Through an opening in the mast of a lift cart the operator watches the load on the other side, while a carriage runs up and down close in front of it. The opening needs a clear cover that keeps hands out; 40 are needed a year. It is 280 mm wide and 442 mm high with corners of 40 mm radius, in a 15 mm aluminium plate, whose rear face, on the operator's side, is free all round it. On the plate's front face, moving parts pass at a distance of 10 mm, and an end stop begins 162 mm to the side of the opening's middle. The cover is wiped daily, and may be knocked by a tool or an elbow.

A knock must not leave splinters beside a moving carriage, so the pane is polycarbonate rather than glass or acrylic. It is routed from 5 mm sheet, which needs no mould for 40 a year.

It lies on the plate's rear face and laps the opening by 20 mm all round: 320 by 482 mm, with 40 mm corners. There it is clear of the end stop, and 25 mm from the passing parts. A 3 mm pane on the front face would stay 7 mm away from them, but only until someone pushes it. Over the opening, 3 mm polycarbonate (2300 N/mm²) bows about 0.17 x 280² / (2300 x 3³) = 0.21 mm for each newton in its middle, so some 33 N would press it against them. Stretching stiffens the sheet as it bows, but not enough for an elbow. At 5 mm it bows 0.17 x 280² / (2300 x 5³) = 0.046 mm for each newton: 300 N bow it 14 mm, and leave 11 mm to the passing parts.

Eight M4 x 10 button-head screws hold it, three along each side and one each at top and bottom. They reach 5 mm into the plate, which is enough. A push from the operator's side presses the pane on the plate, but as the pane bows, it pries at the screws over the opening's edge: 300 N in the middle pull at the nearest ones with a few hundred newtons, and 5 mm of M4 thread in aluminium hold several thousand. The holes are 4.5 mm wide, so the sheet has a little room to grow with warmth. Liquid threadlocker would crack the polycarbonate round them, so the screws have a dry nylon patch on the thread instead. The heads stand about 2 mm high on the operator's side, away from the moving parts.

CAD program (OpenSCAD, mm):

```openscad
/*
Window pane, drawn flat: the origin is in the middle of the face on the plate's rear, y runs up and z away from the plate.

WINDOW_ZS are measured from the floor under the cart's rear panel.
*/

$fn = 96;

WINDOW_HALF = 140;
WINDOW_ZS = [1525, 1967];
WINDOW_R = 40;
PANE_T = 5;  // at this thickness an elbow doesn't bow the pane into the moving parts
PANE_LAP = 20;
CLEARANCE = 4.5;  // M4
HANDS = [1, -1];  // right, left

window_height = WINDOW_ZS[1] - WINDOW_ZS[0];
eps = 0.01;

// The pane's screws are locked by a dry nylon patch, since liquid threadlocker cracks polycarbonate.
PANE_SCREWS = [
    for (hand = HANDS, y = [-134, 0, 134]) [hand * (WINDOW_HALF + 12), y],
    for (hand = HANDS) [0, hand * (window_height + 20) / 2]
];

module rounded_rectangle(size, r) {
    offset(r = r)
        offset(delta = -r)
            square(size, center = true);
}

// Through holes for these screws.
module clearance_holes(places, d, depth) {
    for (place = places)
        translate([place[0], place[1], -eps])
            cylinder(d = d, h = depth + 2 * eps);
}

module pane() {
    difference() {
        linear_extrude(height = PANE_T)
            rounded_rectangle([2 * (WINDOW_HALF + PANE_LAP), window_height + 2 * PANE_LAP], WINDOW_R);
        clearance_holes(PANE_SCREWS, CLEARANCE, PANE_T);
    }
}

pane();
```
